Design the shaft of a 2 kW servo motor, 20,000 a year. Positions are from the mounting face, plus toward the driven machine.

- Machine end: 22 h6 to +45, key 8 x 7 x 32 in a P9 seat, M6 thread.
- Seal sleeve, bore 24.98, from +8 to −2.
- Bearings: 25 mm bore from −2 to −17; 20 mm bore from −139 to −151, which must not creep off.
- Rotor core, bore 30, from −33 to −123, bonded, with a 4 x 4 x 80 key; a 4 mm balance ring, bore 29.89, shrunk on at each end.
- Encoder hub: bears on a shoulder at −158.3, bore 10 mm and 16 mm deep, clamped by an M4 screw; a 2 mm pin 1.3 mm behind the shoulder sets its angle.
- Loads: 490 N radial at +22.5, 98 N axial, 19.11 Nm peak, 5000 rpm.

Everything slides on from one end or the other, so the diameters fall both ways from a single 33 mm collar between −17 and −29. The front bearing rests on one side of it and the first balance ring on the other.

Strength is no problem. Under the key seat an 18 mm circle remains, and 19.11 Nm gives 16 × 19,110 / (π × 18³) = 17 MPa. Plain C45 will do, and since the seal has its own sleeve the shaft stays unhardened. It is turned, milled for its keys and ground between centres, which the threaded holes at both ends provide.

Bearing seats are 0.01 mm over size for a light press. The core's seat is 29.97 mm, so the packs slide on with room for adhesive while the rings still grip. A circlip groove 19 mm across holds the rear bearing. The tail is 9.98 mm, with a blind 2 mm hole for the pin.

CAD program (CadQuery, mm):

```python
"""Shaft."""

from math import radians, tan
import cadquery as cq

PITCH = {2: 0.4, 3: 0.5, 4: 0.7, 5: 0.8, 6: 1.0}
DRILL_POINT = 140
LEAD_IN, EDGE_BREAK = 0.5, 0.3
COVER_SEAM = -157
FRONT_BEARING, FRONT_BEARING_Z = (25, 52, 15), -2  # 6205
FRONT_BEARING_BACK = FRONT_BEARING_Z - FRONT_BEARING[2]
REAR_BEARING, REAR_BEARING_Z = (20, 42, 12), -139  # 6004
SHAFT_D, SHAFT_L, SHAFT_USABLE = 22, 45, 37
KEY_W, KEY_H, KEY_L, KEY_SEAT, END_THREAD = 8, 7, 32, 4, 20
SHOULDER_D, CORE_SEAT_D, CORE_SEAT_END, NECK_D = 33, 30, -128, 25
PACK_PLAY = 0.03  # the rotor's packs are keyed and bonded
BEARING_FIT, KEY_FIT = 0.01, 0.03  # the bearings' k5 seats are so much over size, and the keys' P9 seats so much under
ROTOR_KEY, ROTOR_KEY_SEAT = (4, 80), 2.5
TAIL_D, TAIL_L, TAIL_THREAD = 10, 15, 9
PIN_D = 2
PIN_DEEP = 3.8
TAIL_PIN_AT = 1.3
REAR_CLIP = (19, 1.2, 1.3)  # DIN 471: groove, thickness, groove's width
STACK_Z = -33
PACKS = 3
ROTOR_SHEET, PACK_SHEETS = 0.91, 33  # the field stands still in the rotor, so its sheet may be thicker than the stator's
PACK_L = ROTOR_SHEET * PACK_SHEETS
BALANCE_T = 4
TETHER_T = 0.3
TETHER_RISE = 4
SADDLE_H = 1
ENCODER_Z = COVER_SEAM - TETHER_RISE - TETHER_T - SADDLE_H
HUB_NOSE = 4
SHAFT_SHOULDER_Z = ENCODER_Z + HUB_NOSE
SHAFT_TAIL_Z = SHAFT_SHOULDER_Z - TAIL_L
TAIL_PIN_Z = SHAFT_SHOULDER_Z - TAIL_PIN_AT


def turned(points):
    """The solid revolved about z, from its half section's (radius, z) corners."""
    return cq.Workplane("XZ").polyline(points).close().revolve(360, (0, 0, 0), (0, 1, 0))


def band(inside, outside, low, high):
    """A plain ring."""
    return turned([(inside / 2, low), (outside / 2, low), (outside / 2, high), (inside / 2, high)])


def drill_tip(diameter):
    return diameter / 2 / tan(radians(DRILL_POINT / 2))


def tap_drill(size, thread):
    """Diameter and full depth of the hole under a blind thread."""
    return size - PITCH[size], thread + 2 * PITCH[size]


def blind_hole(diameter, depth):
    return turned([(0, 0), (diameter / 2, 0), (diameter / 2, -depth), (0, -depth - drill_tip(diameter))])


def step(diameter, start, end, lead=LEAD_IN):
    """One diameter of a turned piece, with a chamfer where it starts."""
    return [(diameter / 2 - lead, start), (diameter / 2, start + (lead if end > start else -lead)), (diameter / 2, end)]


SHOULDER_END = STACK_Z + BALANCE_T
SHAFT_NECK_Z = SHAFT_L - SHAFT_USABLE
REAR_CLIP_Z = REAR_BEARING_Z - REAR_BEARING[2]
REAR_GROOVE = (REAR_CLIP_Z - REAR_CLIP[1], REAR_CLIP_Z - REAR_CLIP[1] + REAR_CLIP[2])
SHAFT_FRONT = [(SHAFT_D, SHAFT_L, SHAFT_NECK_Z, 1), (FRONT_BEARING[0] + BEARING_FIT, SHAFT_NECK_Z, FRONT_BEARING_BACK, LEAD_IN),
               (SHOULDER_D, FRONT_BEARING_BACK, SHOULDER_END, EDGE_BREAK)]
SHAFT_REAR = [(TAIL_D - 0.02, SHAFT_TAIL_Z, SHAFT_SHOULDER_Z, LEAD_IN), (REAR_BEARING[0] + BEARING_FIT, SHAFT_SHOULDER_Z, REAR_BEARING_Z, LEAD_IN),
              (NECK_D, REAR_BEARING_Z, CORE_SEAT_END, EDGE_BREAK), (CORE_SEAT_D - PACK_PLAY, CORE_SEAT_END, SHOULDER_END, LEAD_IN)]
ROTOR_KEY_Z, ROTOR_KEY_Y = STACK_Z - PACKS * PACK_L / 2, CORE_SEAT_D / 2 - ROTOR_KEY_SEAT
CENTRES = {6: 8, 4: 5.5}  # thread: mouth of its 60 degree centre


def centre_hole(size, thread):
    drill, depth = tap_drill(size, thread)
    mouth = CENTRES[size]
    return turned([
        (0, 0),
        (mouth / 2, 0),
        (size / 2, -(mouth - size) / 2 / tan(radians(30))),
        (size / 2, -thread),
        (drill / 2, -thread),
        (drill / 2, -depth),
        (0, -depth - drill_tip(drill)),
    ])


def key_outline(length, width):
    """Round at the inner end and square at the other, which lies `length` further out."""
    return (
        cq.Workplane(cq.Plane((0, SHAFT_D / 2 - KEY_SEAT, SHAFT_L - KEY_L), xDir=(0, 0, 1), normal=(0, 1, 0)))
        .moveTo(length, width / 2)
        .lineTo(KEY_W / 2, width / 2)
        .threePointArc((KEY_W / 2 - width / 2, 0), (KEY_W / 2, -width / 2))
        .lineTo(length, -width / 2)
        .close()
    )


front, rear = ([corner for size in steps for corner in step(*size)] for steps in (SHAFT_FRONT, SHAFT_REAR))
rotor_key_seat = (
    cq.Workplane(cq.Plane((0, ROTOR_KEY_Y, ROTOR_KEY_Z), xDir=(0, 0, 1), normal=(0, 1, 0)))
    .slot2D(ROTOR_KEY[1], ROTOR_KEY[0] - KEY_FIT)
    .extrude(ROTOR_KEY[0])
)
shaft = (
    turned([(0, SHAFT_L), *front, *rear[::-1], (0, SHAFT_TAIL_Z)])
    .cut(band(REAR_CLIP[0], NECK_D, *REAR_GROOVE))
    .cut(centre_hole(6, END_THREAD).translate((0, 0, SHAFT_L)))
    .cut(centre_hole(4, TAIL_THREAD).rotate((0, 0, 0), (1, 0, 0), 180).translate((0, 0, SHAFT_TAIL_Z)))
    .cut(key_outline(KEY_L + 1, KEY_W - KEY_FIT).extrude(KEY_H))
    .cut(rotor_key_seat)
)
for diameter, depth in ((PIN_D, PIN_DEEP), (PIN_D - 0.1, PIN_DEEP + 0.6)):
    pin_hole = blind_hole(diameter, depth).rotate((0, 0, 0), (1, 0, 0), -90)
    shaft = shaft.cut(pin_hole.translate((0, TAIL_D / 2, TAIL_PIN_Z)))

result = shaft
```
